- Job: seal the plate that carries a welding robot's two cable connectors against the back of its cast-iron base.
- Datum: centre of the plate; u across, v up.
- Plate: flat painted steel, 218 × 74 mm, corners of 4 mm, 5 mm thick.
- Base: milled flat face with a window of 194 × 42 mm, corners of 8 mm, centred on the datum. Connector bodies and leads fill the window, which must stay clear.
- Six M5 screws pass through the joint at u = −99, 0 and 99, v = ±29.5.
- The screws allow up to 1 mm between the closed faces.
- Load: screw clamping only; no pressure difference.
- Surroundings: grinding dust, splashes, some oil and grease; IP54 is wanted.
- The plate comes off for repairs.
- Needed: 300 a year.

The joint is flat and sees oil, so a frame of 1 mm NBR sheet will do. Squeezed to 0.8 mm it is compressed by 20%. It is laser-cut, because 300 a year do not pay for a punching tool.

The outline is 217.6 × 73.6 mm, 0.2 mm inside the plate's straight edges and up to 1.9 mm inside its corners. Rubber keeps its volume, so a 6 mm frame squeezed by 20% spreads to 6 / 0.8 = 7.5 mm, 0.75 mm on each side. About 0.55 mm of rubber then stands out along the straight edges, which does the seal no harm. The frame is 6 mm wide, which leaves an opening of 205.6 × 61.6 mm, well clear of the window.

The screws sit too far in for a 6 mm frame to surround them. Each gets an eye of 7 mm radius with a 5.5 mm hole. The eyes reach in to v = 22.5 and the window ends at 21, so 1.5 mm stays free. Squeezed, an eye grows to a radius of about 7.7 mm, which leaves 0.8 mm. All six screws then pass through rubber, and the gasket hangs on them while the plate is fitted.

CAD program (CadQuery, mm):

```python
"""Connector gasket."""

import cadquery as cq

CLEARANCE = {3: 3.4, 4: 4.5, 5: 5.5, 6: 6.6, 8: 9, 10: 11, 12: 13.5, 16: 18}

GASKET_T = 1  # as cut
PANEL = (218, 74, 5)
PANEL_BOLTS = [(u, v) for u in (-99, 0, 99) for v in (-29.5, 29.5)]

inset = 0.2
land = 6
w, h = PANEL[0] - 2 * inset, PANEL[1] - 2 * inset

frame = (
    cq.Workplane("XY")
    .box(w, h, GASKET_T, centered=(True, True, False))
    .edges("|Z")
    .fillet(8 - inset)
)
window = cq.Workplane("XY").rect(w - 2 * land, h - 2 * land).extrude(GASKET_T)
pads = cq.Workplane("XY").pushPoints(PANEL_BOLTS).circle(7).extrude(GASKET_T)
holes = cq.Workplane("XY").pushPoints(PANEL_BOLTS).circle(CLEARANCE[5] / 2).extrude(GASKET_T)

result = frame.cut(window).union(pads).cut(holes)
```
